The moving table of a ball screw slide. Datum: its middle lengthwise x 0, screw line y 0, slide's underside z 0. It carries 40 kg and is pushed with up to 1,040 N.
- Four guide blocks: tops z 54, 34 wide, at x -26 and 36, y ±36; four M4 on a 26 square each.
- Ball nut: axis z 33, flange face x -60, body 28 diameter and 47 long. Its flange has six holes for M5 on a 38 circle, two level with the axis and four at 45°. It must be free to find the screw's line before it is fixed.
- Tool plate: z 78, six M5 at x 0 and ±45, y ±65.
- Body walls below: top z 53.5, y 54 to 60. The trough's sides rise from y 17, z 13 to y 23, z 23.
- A fixed cover lies under the tool plate: y ±55.5, underside z 66.8 at its edges and 74 within y ±28.
- At the end of travel a stop pad 36 wide, top z 54.5, meets the table at x 51 with up to 5.5 kN.
- A sensor flag hangs below: M3 at x ±15, y 63.5.
- 1,200 a year.

Blocks, nut, cover and tool plate all ask for a shape that is constant along the slide, so the carriage is a 6063-T6 extrusion 120 long, milled and anodised.

The deck lies between walls and cover, from 54.5 to 64, and wings 12 wide rise past the cover to the tool face at 78. The nut's housing hangs from the deck as part of the section, so there is no bracket to align. The blocks leave 38 mm between them and the housing takes 36. The two flange holes at its sides lie over the housing's edge, so four M5 hold the nut. Its bore is 28.5, which lets the body shift 0.25 each way.

The block pads are milled first. One side has a shoulder that the blocks are pressed against; the other stands 0.5 clear, so those blocks follow their own rail.

The housing ends 9 mm short at the far end. It strikes the stop pad there while the deck runs over it.

The part in CadQuery (millimetres):

```python
"""Carriage."""

import math
import cadquery as cq

AXIS_Z = 33  # height of the screw
BREAK = 0.5  # lead-in chamfer of bores and spigots
PITCH = {3: 0.5, 4: 0.7, 5: 0.8, 6: 1, 12: 1}  # metric threads
CLEAR = {3: 3.4, 4: 4.5, 5: 5.5}  # clearance holes
CBORE = {3: 6.2, 4: 8}  # counterbores for ISO 4762 heads
SEAT_Z = 30
STOCK = 0.5  # extruded on faces that are milled: the tool face, shoulders and pads
RAIL_Y = 36
BLOCK_H = 24
BLOCK_W = 34
BLOCK_HOLES = 26
BLOCK_PITCH, BLOCK_SHIFT = 62, 5  # the blocks stand back from the nut's flange
BLOCK_FLOAT = 0.5  # the near blocks stand clear of the carriage's shoulder and follow their rail
CARRIAGE_L = 120
CARRIAGE_W = 142
TABLE_Z = SEAT_Z + BLOCK_H  # its pads on the blocks
UNDER_Z, DECK_Z, WING_Z, WING_W = 54.5, 64, 78, 12
HUMP_Z, HUMP_TOP, HUMP_FOOT = 68.5, 23, 28
BOSS_Y, BOSS_Z, BOSS_CORNER, BOSS_VOID = 18, 15, 2, 26  # the nut's housing is part of the extrusion
RELIEF_L, RELIEF_Y, RELIEF_Z, RELIEF_R = 9, 20, 56, 4  # the housing ends short, so that the deck runs over the far buffer
LAND_Z = 50  # lower edge of the blocks' shoulder
BLOCK_SCREW_Z = 59.5  # floor of the counterbores
TOOL_PITCH, TOOL_TAP = 45, 12  # tool face: six M5
WING_Y = (CARRIAGE_W - WING_W) / 2
BLOCKS = [(BLOCK_SHIFT + end * BLOCK_PITCH / 2, side * RAIL_Y) for end in (-1, 1) for side in (-1, 1)]
BLOCK_SCREWS = [(x + i * BLOCK_HOLES / 2, y + j * BLOCK_HOLES / 2) for x, y in BLOCKS for i in (-1, 1) for j in (-1, 1)]
TOOL_HOLES = [(k * TOOL_PITCH, side * WING_Y) for side in (-1, 1) for k in (-1, 0, 1)]
FLANGE_PCD = 38
NUT_SEAT, NUT_SEAT_L, NUT_TAP = 28.5, 49, 12  # the nut has room to find the screw's line before its flange is tightened
FLAG_HOLE_Y = 63.5
FLAG_PITCH = 30
FLAG_TAP = 8
FLAG_HOLES = [(end * FLAG_PITCH / 2, FLAG_HOLE_Y) for end in (-1, 1)]
LOW = (True, True, False)


def polar(diameter, angles):
    return [(diameter / 2 * math.cos(math.radians(a)), diameter / 2 * math.sin(math.radians(a))) for a in angles]


DIAGONALS = (45, 135, 225, 315)
NUT_SCREWS = polar(FLANGE_PCD, DIAGONALS)


def both(half):
    """Corners (u, v, radius) on the +u side, followed by their mirror images."""
    return [*half, *[(-u, v, r) for u, v, r in reversed(half)]]


def outline(corners):
    """A face through corners (u, v, radius)."""
    face = cq.Sketch().polygon([(u, v) for u, v, _ in [*corners, corners[0]]])
    for u, v, radius in corners:
        if radius:
            face = face.reset().vertices(cq.selectors.NearestToPointSelector((u, v, 0))).fillet(radius)
    return face.reset()


def drilled_depth(d, depth):
    """Full depth of the tap drill under a blind thread."""
    return depth + 3 * PITCH[d]


def tapped(body, plane, points, d, depth):
    """Blind threads at points of a workplane."""
    body = body.copyWorkplane(plane).pushPoints(points).hole(d, depth)
    return body.copyWorkplane(plane).pushPoints(points).hole(d - PITCH[d], drilled_depth(d, depth))


def seat(body, plane, d, depth):
    """A bore with its lead-in."""
    return body.copyWorkplane(plane).pushPoints([(0, 0)]).cskHole(d, d + 2 * BREAK, 90, depth)


def carriage_section():
    land, pad, wing = RAIL_Y - BLOCK_W / 2 + STOCK, RAIL_Y + BLOCK_W / 2, CARRIAGE_W / 2
    half = [(BOSS_Y - BOSS_CORNER, BOSS_Z, 1), (BOSS_Y, BOSS_Z + BOSS_CORNER, 1), (BOSS_Y, LAND_Z - 1.5, 1), (land, LAND_Z, 0), (land, TABLE_Z - STOCK, 0),
            (pad - 1, TABLE_Z - STOCK, 0), (pad, UNDER_Z, 0), (wing, UNDER_Z, 0.4), (wing, WING_Z + STOCK, 0.4), (wing - WING_W, WING_Z + STOCK, 0.4),
            (wing - WING_W, DECK_Z, 0.5), (HUMP_FOOT, DECK_Z, 1), (HUMP_TOP, HUMP_Z, 1)]
    return outline(both(half)).push([(0, AXIS_Z)]).circle(BOSS_VOID / 2, mode="s").reset()


def relief_section():
    return outline(both([(RELIEF_Y, 0, RELIEF_R), (RELIEF_Y, RELIEF_Z, RELIEF_R)]))


carriage = cq.Workplane("YZ", origin=(-CARRIAGE_L / 2, 0, 0)).placeSketch(carriage_section()).extrude(CARRIAGE_L)

# tool face
carriage = carriage.cut(cq.Workplane("XY", origin=(0, 0, WING_Z)).box(CARRIAGE_L, CARRIAGE_W, STOCK, centered=LOW))

# pads: the far shoulder is the datum
carriage = carriage.cut(
    cq.Workplane("XY", origin=(0, 0, LAND_Z - 2))
    .pushPoints([(0, RAIL_Y + 1), (0, -RAIL_Y - 1 + BLOCK_FLOAT)])
    .box(CARRIAGE_L, BLOCK_W + 2, TABLE_Z - LAND_Z + 2, centered=LOW)
)

carriage = carriage.cut(
    cq.Workplane("YZ", origin=(CARRIAGE_L / 2 - RELIEF_L, 0, 0)).placeSketch(relief_section()).extrude(RELIEF_L)
)

carriage = (
    carriage.copyWorkplane(cq.Workplane("XY", origin=(0, 0, HUMP_Z)))
    .pushPoints(BLOCK_SCREWS)
    .cboreHole(CLEAR[4], CBORE[4], HUMP_Z - BLOCK_SCREW_Z, HUMP_Z - TABLE_Z)
)
carriage = tapped(carriage, cq.Workplane("XY", origin=(0, 0, WING_Z)), TOOL_HOLES, 5, TOOL_TAP)
carriage = tapped(carriage, cq.Workplane("YX", origin=(0, 0, UNDER_Z)), [(y, x) for x, y in FLAG_HOLES], 3, FLAG_TAP)

# DIN 69051 nut: body 28, M5 on a 38 circle
nut_face = cq.Workplane("ZY", origin=(-CARRIAGE_L / 2, 0, AXIS_Z))
carriage = seat(carriage, nut_face, NUT_SEAT, NUT_SEAT_L)
carriage = tapped(carriage, nut_face, [(z, y) for y, z in NUT_SCREWS], 5, NUT_TAP)

result = carriage
```
